- The housing that turns on a painting robot's waist and carries its shoulder drive.
- Datum: the waist axis at the housing's underside. The horizontal shoulder axis crosses it 342 mm up.
- Underside: waist flange with a 359.8 mm spigot; 16 M12 bolts from below on a 394 mm circle.
- Arm side: shoulder reducer, flange face 185 mm from the waist axis, 356 mm body reaching 85 mm inward, 20 M12 bolts on 386 mm.
- Inside: an upright motor, 130 mm square, 188 tall; a shoulder motor, 180 mm square, ending 252 mm beyond the waist axis on the far side. Both must come out for service. A domed cover, 474 × 492 mm with 14 M6 screws, closes that side.
- Stops: two blocks on the reducer's face plane, at 236 to 272 mm radius below the shoulder, and between them a zero mark on one M6 screw, 259 mm below the shoulder axis; a fixed post's buffers at 237 mm radius, 19 mm up.
- Peak shoulder torque 8800 N m. Purged inside, IP65. 100 a year.

The shoulder motor does not lift this part, so its weight matters less. Cast iron is stiff and cheap there, and a cored sand casting encloses both motors at 100 a year.

The shell is a 480 mm barrel round the shoulder axis, running down to the waist, with walls of 10 to 15 mm and a floor that the draft thins to 8 mm at the sides. Metal is added where the torque enters: a ring 32 mm thick round the reducer's seat, with 9 mm of iron between the M12 threads and the bore.

The far side is cut off on a slant, so one opening exposes both motors from above and from the side. Its rim is 20 mm thick for the cover's threads. The shoulder motor projects through it into the dome.

The reducer's face continues downward as a flat pad for the stop blocks. A cast lug 60 mm wide at the neck meets the post's buffers. Two M12 threads near the top take lifting eyes. A DIN 580 eye has a 20.5 mm shank and must bear with its whole collar: 20 mm of thread would hold the collar 0.5 mm off, and a cast face with 1 degree of draft would meet it on one side only. So each boss is cast 3 mm high and has a flat spot face of 32 mm, and below it 24 mm of thread in a 28 mm hole, which leaves 7.7 mm of iron to the purged inside. Such eyes bear 240 kg each at 45 degrees, which is enough for the housing with its drives but not for the whole robot of 665 kg. The threads don't show that, so the paint beside each boss is stencilled "BOTH EYES 480 KG MAX. DO NOT LIFT ROBOT".

The part in build123d (millimetres):

```python
"""Turret. The origin is on the waist axis at the robot's foot, 408 mm below the housing's underside; the arm side looks toward -y.
J1 is the waist axis, J2 the shoulder axis."""

import math
from functools import cache
from typing import NamedTuple
from build123d import *

SHOULDER_Z = 750
SHOULDER = Pos(0, 0, SHOULDER_Z) * Rot(90, 0, 0)  # z along J2, toward the lower arm
FLIP = Rot(180, 0, 0)
DRAFT = 1  # sand castings
STOCK = 3  # machining stock on castings
GASKET = 1.2
PILOT_PLAY = 0.16
CUT, KEEP = Mode.SUBTRACT, Mode.INTERSECT
PITCH = {3: 0.5, 4: 0.7, 5: 0.8, 6: 1, 8: 1.25, 10: 1.5, 12: 1.75, 16: 2}
CLEARANCE = {3: 3.4, 4: 4.5, 5: 5.5, 6: 6.6, 8: 9, 10: 11, 12: 13.5, 16: 17.5}
COUNTERBORE = {3: 6, 4: 7.5, 5: 9.5, 6: 11, 8: 14.5, 10: 17.5, 12: 20, 16: 26}


def sin(angle):
    return math.sin(math.radians(angle))


def cos(angle):
    return math.cos(math.radians(angle))


def tan(angle):
    return math.tan(math.radians(angle))


def polar(r, angle):
    return r * cos(angle), r * sin(angle)


def circle_of(count, d, start=0):
    return [polar(d / 2, start + 360 * k / count) for k in range(count)]


def facing(origin, way, x=None):
    """The place at origin whose z looks along way."""
    return Plane(origin, x_dir=x, z_dir=way).location


def outline(*corners):
    """A face through corners (u, v); a third number rounds the corner, or chamfers it if negative."""
    points, ends = [Vector(*c[:2]) for c in corners], []
    for k, (p, corner) in enumerate(zip(points, corners)):
        size = corner[2] if len(corner) > 2 else 0
        back, on = (points[k - 1] - p).normalized(), (points[(k + 1) % len(points)] - p).normalized()
        half = back.get_angle(on) / 2
        leg = size / tan(half) if size > 0 else -size
        crest = p + (back + on).normalized() * (size / sin(half) - size) if size > 0 else None
        ends.append((p + back * leg, crest, p + on * leg))
    edges = []
    for (start, crest, end), following in zip(ends, ends[1:] + ends[:1]):
        if start != end:
            edges.append(Edge.make_line(start, end) if crest is None else Edge.make_three_point_arc(start, crest, end))
        if end != following[0]:
            edges.append(Edge.make_line(end, following[0]))
    return Face(Wire(edges))


def panel(u0, u1, v0, v1, r=0):
    return outline((u0, v0, r), (u1, v0, r), (u1, v1, r), (u0, v1, r))


def disc(d, at=(0, 0)):
    return Pos(*at) * Face(Wire.make_circle(d / 2))


def tapered_slot(r0, r1, length):
    """Two circles, at the origin and at length along x, with their tangents."""
    turn = math.degrees(math.acos((r0 - r1) / length))
    far = Vector(length, 0)
    a, b, c, d = Vector(polar(r0, turn)), Vector(polar(r0, -turn)), far + polar(r1, -turn), far + polar(r1, turn)
    return Face(Wire([Edge.make_three_point_arc(a, (-r0, 0), b), Edge.make_line(b, c),
                      Edge.make_three_point_arc(c, (length + r1, 0), d), Edge.make_line(d, a)]))


def sector(r0, r1, a0, a1):
    mid = (a0 + a1) / 2
    return Face(Wire([Edge.make_three_point_arc(polar(r1, a0), polar(r1, mid), polar(r1, a1)), Edge.make_line(polar(r1, a1), polar(r0, a1)),
                      Edge.make_three_point_arc(polar(r0, a1), polar(r0, mid), polar(r0, a0)), Edge.make_line(polar(r0, a0), polar(r1, a0))]))


def slab(sketch, z0, z1, mode=Mode.ADD, draft=0, on=Location()):
    """Extrudes a sketch from z0 to z1 of the place `on`; draft narrows it on the way."""
    way = Plane(on).z_dir * math.copysign(1, z1 - z0)
    faces = [f if f.normal_at().dot(way) > 0 else -f for f in (on * Pos(0, 0, z0) * sketch).faces()]
    return extrude(faces, amount=abs(z1 - z0), taper=draft, mode=mode)


def parted(sketch, z0, parting, z1, mode=Mode.ADD, on=Location()):
    """Extrudes a sketch both ways from a mould's parting, with draft."""
    with BuildPart() as both:
        slab(sketch, parting, z0, draft=DRAFT, on=on)
        slab(sketch, parting, z1, draft=DRAFT, on=on)
    add(both.part, mode=mode)


class Pocket(NamedTuple):
    """A machined face, seat or window: all that stands on `shape`, from the plane z = 0 of `floor` up to `height`."""
    name: str
    floor: Location
    shape: Face
    height: float


def machined(pockets):
    for pocket in pockets:
        slab(pocket.shape, 0, pocket.height, CUT, on=pocket.floor)


class Bore(NamedTuple):
    """A hole from `mouth` down its -z, with a thread, counterbore (d, depth), countersink, reamed fit or flat floor."""
    mouth: Location
    d: float
    depth: float
    thread: float = 0
    through: bool = False
    counterbore: tuple = ()
    countersink: float = 0
    reamed: bool = False
    pitch: float = 0
    flat: bool = False


def drilled(holes):
    tools = []
    for hole in holes:
        r, top = hole.d / 2, [(hole.d / 2, 0.5)]
        if hole.counterbore:
            top = [(hole.counterbore[0] / 2, 0.5), (hole.counterbore[0] / 2, -hole.counterbore[1]), (r, -hole.counterbore[1])]
        if hole.countersink:
            top = [(hole.countersink / 2 + 0.5, 0.5), (r, r - hole.countersink / 2)]
        if hole.through:
            bottom = [(r, -hole.depth - 0.5), (0, -hole.depth - 0.5)]
        else:
            core = round(hole.d - (hole.pitch or PITCH[hole.d]), 1) / 2 if hole.thread else r
            bottom = [(r, -hole.thread), (core, -hole.thread)] * bool(hole.thread) + [(core, -hole.depth), (0, -hole.depth - core * tan(31) * (not hole.flat))]
        tools.append(hole.mouth * Solid.revolve(Plane.XZ * outline((0, 0.5), *top, *bottom), 360, Axis.Z))
    add(tools, mode=CUT)


class Screws(NamedTuple):
    """A set of screws at `points` of the joint face `face`, whose z looks toward the heads."""
    face: Location
    points: list
    m: int
    length: int
    grip: float
    head: str = "ISO4762"

    def places(self, height, piece=Location()):
        return [piece.inverse() * self.face * Pos(x, y, height) for x, y in self.points]

    def seats(self, *carriers):
        return [carrier * place for carrier in carriers for place in self.places(self.grip)]

    def clear(self, piece=Location(), sunk=0):
        """The holes in the piece under the heads; piece is where that one lies."""
        return [Bore(place, CLEARANCE[self.m], self.grip + sunk, through=True, counterbore=(COUNTERBORE[self.m], sunk) if sunk else (),
                     countersink=2.24 * self.m * (self.head == "ISO10642")) for place in self.places(self.grip + sunk, piece)]

    def tapped(self, piece=Location(), through=0):
        """The threads in the other piece; through is its thickness, if they pass it."""
        thread = math.ceil(self.length - self.grip + 2 * PITCH[self.m])
        return [Bore(place, self.m, through or math.ceil(thread + 2 * PITCH[self.m]), through or thread, bool(through)) for place in self.places(0, piece)]


class Dowels(NamedTuple):
    """Dowels at `points` of the joint face `face`, half their length in each piece."""
    face: Location
    points: list
    d: int
    length: int

    def seats(self, *carriers):
        return [carrier * self.face * Pos(x, y, -self.length / 2) for carrier in carriers for x, y in self.points]

    def holes(self, piece=Location(), above=False, through=0):
        """The reamed holes in the piece below the face, or above it; through is its thickness, if they pass it."""
        mouths = [piece.inverse() * self.face * Pos(x, y) * Rot(180 * above, 0, 0) for x, y in self.points]
        return [Bore(mouth, self.d, through or self.length / 2 + 1.5, through=bool(through), reamed=True) for mouth in mouths]


def radial(r, z, *angles):
    return [facing((*polar(r, a), z), (cos(a), sin(a), 0)) for a in angles]


ALONG_X = Plane.YZ.location  # sketches in y and z
ALONG_Y = Plane.XZ.location  # sketches in x and z, extruded toward -y
TURRET_R, TURRET_NEAR, TURRET_FAR, TURRET_WALL = 240, 178, 242, 10
TURRET_FLOOR, NECK_Z, NECK_D, NECK_BORE = 448, 408, 428, 360
J2_SEAT = 185
J2_BODY_D = 356
J2_BOLT_CIRCLE = 386
SLANT, SLANT_Y, SLANT_Z, RIM_THICK = 55, 240, 580, 20
OPENING = facing((0, SLANT_Y, SLANT_Z), (0, sin(SLANT), cos(SLANT)), (-1, 0, 0))  # y up the slanted rim
TURRET_PADS = [(-155, 75, 722), (-152, 170, 508)]  # from y, to y, height
TURRET_PAD_X, TURRET_PAD_WIDE = 245, 42
LIFT_BOSS = (195, -108, 921)
J2_STOP_R = (236, 272)
NECK_BAND_R = 219
NECK_FLATS = [(-104, 218), (-77, 215.5)]  # direction and distance of the two zeroing flats


@cache
def turret_skin():
    with BuildPart() as skin:
        crown = SHOULDER_Z + TURRET_R + 20
        parted(outline((-TURRET_NEAR, TURRET_FLOOR, 8), (TURRET_FAR, TURRET_FLOOR, 24), (TURRET_FAR, crown), (-TURRET_NEAR, crown)), -250, 0, 250, on=ALONG_X)
        slab(disc(2 * TURRET_R) + panel(-TURRET_R, TURRET_R, -350, 0), -300, 300, KEEP, on=SHOULDER)
        slab(outline((-260, STOCK - 1), (0, STOCK + 4), (260, STOCK - 1), (260, 400), (-260, 400)), -600, 100, CUT, on=OPENING * ALONG_Y)
        with BuildPart():  # reducer seat and stop pad, in one plane
            slab(disc(456) + outline((-228, 0), (-228, -150), (-170, -272), (0, -275), (170, -272), (228, -150), (228, 0)), 165, 200, on=SHOULDER)
            parted(panel(-J2_SEAT - STOCK - 2.6, 0, 400, crown), -250, 0, 250, KEEP, on=ALONG_X)
        with BuildPart():
            slab(disc(NECK_D) + sector(200, NECK_BAND_R, -110, -66), NECK_Z - 20, TURRET_FLOOR + 30)
            parted(panel(-250, 250, NECK_Z - STOCK - 2.6, TURRET_FLOOR + 19), -250, 0, 250, KEEP, on=ALONG_X)
        parted(panel(-30, 30, NECK_Z + 4, TURRET_FLOOR + 12, 6), 190, 200, TURRET_R - 2, on=ALONG_X)  # J1 stop lug
        for y0, y1, z in TURRET_PADS:
            r = TURRET_PAD_WIDE / 2
            slab(Pos(y0 + r, z) * tapered_slot(r, r, y1 - y0 - 2 * r), TURRET_R - 1, TURRET_PAD_X, draft=3, on=ALONG_X)
        x, y, z = LIFT_BOSS
        with BuildPart():
            slab(Pos(-x, y) * tapered_slot(24, 24, 2 * x), z - 100, z + 20)
            parted(panel(y - 26, y + 26, z - 110, z + STOCK + x * tan(DRAFT)), -250, 0, 250, KEEP, on=ALONG_X)
    return skin.part


COVER_FLANGE_THICK = 8


def cover_plan(inset):
    """The outline of the shoulder cover, drawn in by inset."""
    half = [(237 - inset, 5 + inset, 50 - inset), (237 - inset, 325 - 0.35 * inset, 330 - inset), (100 - 0.48 * inset, 497 - inset, 200 - inset)]
    return outline(*half, *[(-x, y, r) for x, y, r in half[::-1]])


TURRET_BOLTS = Screws(Pos(0, 0, NECK_Z) * FLIP, circle_of(16, 394, 11.25), 12, 35, 15)
J2_CASE_BOLTS = Screws(SHOULDER * Pos(0, 0, J2_SEAT), circle_of(20, J2_BOLT_CIRCLE, 9), 12, 45, 26)
POST_DOWELS = Dowels(Location(), [(0, -20), (0, 20)], 10, 24)


def cover_screw_points():
    edge = cover_plan(8.5).outer_wire()
    start = edge.param_at_point((0, 13.5))
    return [tuple(round(v, 1) for v in edge.position_at((start + (k + 0.5) / 14) % 1))[:2] for k in range(14)]


COVER_SCREWS = Screws(Location(), cover_screw_points(), 6, 20, GASKET + COVER_FLANGE_THICK)
J2_FACE = SHOULDER * Pos(0, 0, J2_SEAT)
J2_STOPS = [J2_FACE * Rot(0, 0, -90 + side * 18.75) for side in (1, -1)]
J2_STOP_SCREWS = Screws(Location(), [polar(sum(J2_STOP_R) / 2, a) for a in (-10, 0, 10)], 8, 30, 20)
J2_STOP_DOWELS = POST_DOWELS._replace(points=[polar(sum(J2_STOP_R) / 2, a) for a in (-5, 5)])
J2_MARK = J2_FACE * Pos(0, -254)
J2_MARK_SCREWS = Screws(Location(), [(0, -5)], 6, 30, 22)
TURRET_POCKETS = [Pocket("underside", Pos(0, 0, NECK_Z) * FLIP, disc(540), 7),
                  Pocket("flange pilot", Pos(0, 0, TURRET_FLOOR + 12.5) * FLIP, disc(NECK_BORE), TURRET_FLOOR + 12.5 - NECK_Z),
                  *[Pocket("zeroing flat", Rot(0, 0, a) * Pos(0, 0, TURRET_FLOOR + 4) * FLIP, panel(r, r + 24, -52, 52), TURRET_FLOOR + 4 - NECK_Z) for a, r in NECK_FLATS],
                  Pocket("reducer face", J2_FACE, panel(-290, 290, -282, 290), 2 * STOCK),
                  Pocket("reducer seat", J2_FACE * Pos(0, 0, -33), disc(J2_BODY_D + PILOT_PLAY), 33),
                  Pocket("cover face", OPENING, panel(-258, 258, -24, 524), 8),
                  *[Pocket("lifting eye seat", Pos(side * LIFT_BOSS[0], *LIFT_BOSS[1:]), disc(32), STOCK + 1) for side in (1, -1)]]
TURRET_HOLES = (TURRET_BOLTS.tapped() + J2_CASE_BOLTS.tapped() + COVER_SCREWS.tapped(OPENING.inverse()) + J2_MARK_SCREWS.tapped(J2_MARK.inverse())
                + [hole for stop in J2_STOPS for hole in J2_STOP_SCREWS.tapped(stop.inverse()) + J2_STOP_DOWELS.holes(stop.inverse())]
                + [Bore(*radial(NECK_FLATS[1][1], NECK_Z + 16, NECK_FLATS[1][0]), 6, 12, 9)]
                + [Bore(Pos(side * LIFT_BOSS[0], *LIFT_BOSS[1:]), 12, 28, 24) for side in (1, -1)])  # DIN 580 eyes, shank 20.5; their limit is stencilled beside them


@cache
def turret_core():
    with BuildPart() as core:
        r = TURRET_R - TURRET_WALL
        room = outline((-r, TURRET_FLOOR + 12 - SHOULDER_Z, 10), (r, TURRET_FLOOR + 12 - SHOULDER_Z, 10), (r, r, r), (-r, r, r))
        slab(room, 14 - TURRET_FAR, TURRET_NEAR - 15, on=SHOULDER)
        fillet(core.faces().sort_by(Axis.Y)[-1].edges(), 9)
        slab(panel(-300, 300, -100, 600), -RIM_THICK, 400, CUT, on=OPENING)
        slab(disc(J2_BOLT_CIRCLE + 36), -32, 0, CUT, on=J2_FACE)
        slab(cover_plan(20), -RIM_THICK - 5, 40, on=OPENING)
        slab(disc(J2_BODY_D - 2 * STOCK), -40, 45, on=J2_FACE)
        slab(disc(NECK_BORE - 2 * STOCK), NECK_Z - 45, TURRET_FLOOR + 12.5)
    return core.part


skin = turret_skin()
core = turret_core()
pockets = TURRET_POCKETS
holes = TURRET_HOLES

with BuildPart() as casting:
    add(skin)
    add(core, mode=CUT)
    machined(pockets)
    drilled(holes)

result = casting.part
```
